The rounded end of a machine needs a clear, fixed guard between two posts.

Datum: the machine's vertical axis; heights from the middle of the lower rail.

- Lower rail (40 high, at z = 0) and roof ring (30 high, at z = 1430) both have outer faces of radius 800.
- Each has four M6 threads at ±5° and ±15° from the guard's middle.
- Posts 80 wide stand at ±24°, with their outer faces at radius 802.
- A steel door's upper edge is at z = -22.
- A steel frame 34 wide is clamped over the guard's edges by the same screws.
- A person may lean on it with 500 N.
- Temperature may change by 30 °C.
- 12 a year.

A guard that people lean on and look through calls for polycarbonate, 5 mm thick. The sheet is drape formed: heated and laid over a former of radius 800. It then rests on rail and ring without being forced into shape by its screws. For twelve a year a simple former is enough.

The pane is 570 wide, which leaves at least 3.5 mm to each post. It is 1459 high, from z = -16 to 1443, so it laps both rails and clears the door below by 6 mm.

Polycarbonate grows more than steel: 53 × 10⁻⁶ × 1430 × 30 = 2.3 mm between the two rows of screws, or 1.15 at each. The eight holes are 8.5 mm, giving an M6 screw 1.25 mm on every side. Strength under 500 N is to be tested.

The model, in FreeCAD:

```python
"""Door pane. Drape formed.

Its lower edge is at z = 0, which is 16 below the middle of the lower rail. BOW_RAIL_Z, EAVES and BOW_PANE_Z are heights above the floor.
"""

import math
import FreeCAD as App
import Part
from FreeCAD import Vector

SHEET = 2
PANE = 5


def holes(screws, d, depth):
    """Holes of diameter d from the screws' seats to depth."""
    return [Part.makeCylinder(d / 2, depth, seat, way) for seat, way in screws]


HALF = 800
EAVES = 2255
BOW_POST = (80, 80, 3)
FLANGE = (100, 30, 3)
RIM = (40, 40, 3)
BOW_ANGLE = 24
BOW_RAIL_Z = (740, 840)
POST_ANGLE = math.degrees(math.asin(BOW_POST[1] / 2 / (HALF - RIM[0])))  # what half a post takes of the circle
DOOR_ARC = (POST_ANGLE - BOW_ANGLE, BOW_ANGLE - POST_ANGLE)


def round_face(angles, heights, radius):
    """Screws that point at the centre of the round end."""
    screws = []
    for a in angles:
        out = App.Rotation(Vector(0, 0, 1), a).multVec(Vector(1, 0, 0))
        screws += [(out * radius + Vector(0, 0, z), -out) for z in heights]
    return screws


PANE_HOLE = 7.5
BOW_PANE_Z = (BOW_RAIL_Z[1] - 16, EAVES + FLANGE[1] - 2)
SKIRT_GAP = 0.1
PANE_SCREWS = 4


def screw_angles(arc, count=2):
    return [arc[0] + 6 + (arc[1] - arc[0] - 12) * k / (count - 1) for k in range(count)]


BOW_PANE_SCREWS = round_face(
    screw_angles(DOOR_ARC, PANE_SCREWS),
    (BOW_RAIL_Z[1] - BOW_PANE_Z[0], EAVES + FLANGE[1] / 2 - BOW_PANE_Z[0]),
    HALF + PANE + SHEET,
)

arc = DOOR_ARC
t = PANE

y = HALF * math.sin(math.radians((arc[1] - arc[0]) / 2 - SKIRT_GAP))
x_in = math.sqrt(HALF**2 - y**2)
x_out = math.sqrt((HALF + t)**2 - y**2)

profile = Part.Wire([
    Part.Arc(Vector(x_out, -y, 0), Vector(HALF + t, 0, 0), Vector(x_out, y, 0)).toShape(),
    Part.LineSegment(Vector(x_out, y, 0), Vector(x_in, y, 0)).toShape(),
    Part.Arc(Vector(x_in, y, 0), Vector(HALF, 0, 0), Vector(x_in, -y, 0)).toShape(),
    Part.LineSegment(Vector(x_in, -y, 0), Vector(x_out, -y, 0)).toShape(),
])
pane = Part.Face(profile).extrude(Vector(0, 0, BOW_PANE_Z[1] - BOW_PANE_Z[0]))
pane = pane.cut(holes(BOW_PANE_SCREWS, PANE_HOLE + 1, 10))

result = pane
Part.show(result)
```
